Along the top of a welded spray cabin, front and rear, a member ties two corner posts together and carries the roof's edge.

- Posts: 100 mm square steel tube, inner faces 4,100 mm apart. Wall sheets need posts and rail flush outside.
- Load: 500 N of roof, fans and filters, spread along it. Sag under 4 mm, as window panels stand below.
- Lamp: a 1.5 kg batten hangs under the rail by two M5 screws. From the rail's left end they lie at 1,280 and 2,820 mm, 65 mm in from the outer face.
- The lamp is changed from below, with the rail's ends closed by the posts.
- Solvent mist inside. 80 pieces a year.

The lamp's screws lie 65 mm in from the outer face, so the rail must be wider than that. I take 100 x 100 x 3 square tube in S235, as wide as the posts, sawn to 4,100 mm and welded between the posts.

With its own 37 kg the rail carries about 870 N. The sag is 5 x 870 x 4,100³ / (384 x 206,000 x 1.77e6) = 2 mm. A 60 x 60 x 2.5 tube would sag nearly 10 mm, and would end short of the lamp's screws.

The lamp's screws need thread in a closed tube. Tapped straight into the 3 mm wall, an M5 has under four turns, poor for a joint that is opened from below for years. No nut can be held inside either. So the underside gets two 7 mm holes for M5 blind rivet nuts, at 1,280 and 2,820 mm, 15 mm off the middle of the face. They are the only machining.

The model, in FreeCAD:

```python
"""Upper rail."""

import FreeCAD as App
import Part
from FreeCAD import Vector

Z = Vector(0, 0, 1)


def row(pitch, count):
    return [(k - (count - 1) / 2) * pitch for k in range(count)]


# hole, head_d, head, deep, thread, neck
RIVET_NUTS = {4: (6, 9, 1, 10, 4.5, 4.7), 5: (7, 10, 1, 12, 5.5, 5.6), 6: (9, 13, 1.5, 14, 6.5, 7.2)}  # in thin tube
LENGTH = 4300
MAIN = (100, 100, 3)  # w, h, wall of a rectangular tube; its corners are two walls round
POST = MAIN[0]
SPAN_X = LENGTH - 2 * POST
INSIDE_X = SPAN_X / 2
LAMP_SCREWS = row(1540, 2)
LAMP_INSET = 65


def drill(shape, points, way, d, depth):
    return shape.cut([Part.makeCylinder(d / 2, depth, Vector(*p), way) for p in points])


def rounded_bar(w, h, radius, length):
    """Along x from 0, centred across."""
    bar = Part.makeBox(length, w, h, Vector(0, -w / 2, -h / 2))
    return bar.makeFillet(radius, [e for e in bar.Edges if e.BoundBox.XLength > length / 2])


def tube(section, length):
    """Along x from 0, centred across."""
    w, h, wall = section
    outside = rounded_bar(w, h, 2 * wall, length)
    inside = rounded_bar(w - 2 * wall, h - 2 * wall, wall, length)
    return outside.cut(inside)


rail = tube(MAIN, SPAN_X)
rail = drill(rail, [(INSIDE_X + x, LAMP_INSET - POST / 2, -POST / 2) for x in LAMP_SCREWS], Z, RIVET_NUTS[5][0], MAIN[2])

result = rail
Part.show(result)
```
